A toy robot's rounded belly should look as if it ran on tracks. A dark strip fills a groove at each side of its nose.

- Datum: the belly's horizontal cross axis. The groove's floor is a cylinder of 31.5 mm radius about it, and the strip covers the front from just below axis height to about 42° down.
- A plate level with the axis closes the top. A cross bar closes the bottom, with its front face 23.3 mm ahead of the axis.
- A vertical hole, 2.2 mm wide and 2.4 mm fore and aft, enters the floor 25 mm ahead of the axis. The groove's walls stand 3.45 and 3.15 mm from the hole's centre, mirrored on the other side.
- The face must suggest track lugs.
- It goes in from below, and children's fingers must not pick it out.
- Indoor use; 200,000 a year.

The strip carries no load, so it needs only looks and a firm hold. I mould it in ABS and glue it in. Its underside has a 31.55 mm radius in the middle of its width, which leaves 0.05 mm over the groove's floor.

Three steps make the lugs. Each rises toward its lower end, from 1.3 to 1.9 mm above the floor. A width of 5.9 mm leaves at least 0.2 mm to either wall. The strip is symmetrical across its width, so one piece serves both sides.

A peg of 2 × 2.2 mm locates it. The peg stands upright instead of square to the curve, because the strip goes in from below. Steps and peg all lie in the side view, so a mould that parts in the middle of the width and opens sideways forms them without slides. If the faces that run across the width were square, the lugs would scrape along the steel for 2.95 mm each way, so these faces have 1° of draft from the middle to each side. That takes 0.05 mm off at the strip's edges, where the gap over the floor grows to 0.1 mm and the glue fills it.

The model, in OpenSCAD:

```openscad
// Tread.

$fn = 360;
eps = 0.01;

DRAFT = 1;
DRUM_R = 31.5;
TREAD_X = [8.9, 14.8];
TREAD_ANGLES = [1, 13, 25, 42];
TREAD_PEG_Y = -25;

width = TREAD_X[1] - TREAD_X[0];

function polar(r, degrees) = r * [cos(degrees), sin(degrees)];

function unit(v) = v / norm(v);

// The inward normal of the edge from a to b, in a counterclockwise outline
function inward(a, b) = let (e = unit(b - a)) [-e[1], e[0]];

// The outline with each edge moved inward by d
function inset(points, d) =
    let (n = len(points))
    [for (i = [0 : n - 1])
        let (
            p = points[i],
            n1 = inward(points[(i + n - 1) % n], p),
            n2 = inward(p, points[(i + 1) % n])
        )
        p + d * (n1 + n2) / (1 + n1 * n2)];

// A counterclockwise outline (y, z) across x, which narrows by the draft angle from the middle to both ends
module prism(profile, half, angle = DRAFT) {
    n = len(profile);
    end = inset(profile, half * tan(angle));
    polyhedron(
        points = concat(
            [for (p = end) [-half, p[0], p[1]]],
            [for (p = profile) [0, p[0], p[1]]],
            [for (p = end) [half, p[0], p[1]]]
        ),
        faces = concat(
            [[for (i = [0 : n - 1]) i]],
            [for (k = [0, n], i = [0 : n - 1])
                let (j = (i + 1) % n)
                [k + j, k + i, k + n + i, k + n + j]],
            [[for (i = [n - 1 : -1 : 0]) 2 * n + i]]
        )
    );
}

// The drum's surface, which widens by the draft angle from the middle to both sides
module drum() {
    r = DRUM_R + 0.05;
    side_r = r + width * tan(DRAFT);
    rotate([0, 90, 0])
        rotate_extrude()
            polygon([[0, -width], [side_r, -width], [r, 0], [side_r, width], [0, width]]);
}

steps = [
    for (i = [0 : len(TREAD_ANGLES) - 2])
        for (s = [[1.3, TREAD_ANGLES[i] + 0.4], [1.9, TREAD_ANGLES[i + 1]]])
            polar(DRUM_R + s[0], 180 + s[1])
];

module tread() {
    // The mould parts in the middle of the width, and each half has draft from there to its side
    difference() {
        prism(concat(steps, [
            polar(20, 180 + TREAD_ANGLES[3]),
            polar(20, 180 + TREAD_ANGLES[0] + 0.4)
        ]), width / 2);
        drum();
    }

    y = TREAD_PEG_Y;
    z = -sqrt(pow(DRUM_R, 2) - pow(y, 2));
    prism([[y - 1.1, z + 0.7], [y + 1.1, z - 2.2], [y + 1.1, z + 4], [y - 1.1, z + 4]], 1);
}

tread();
```
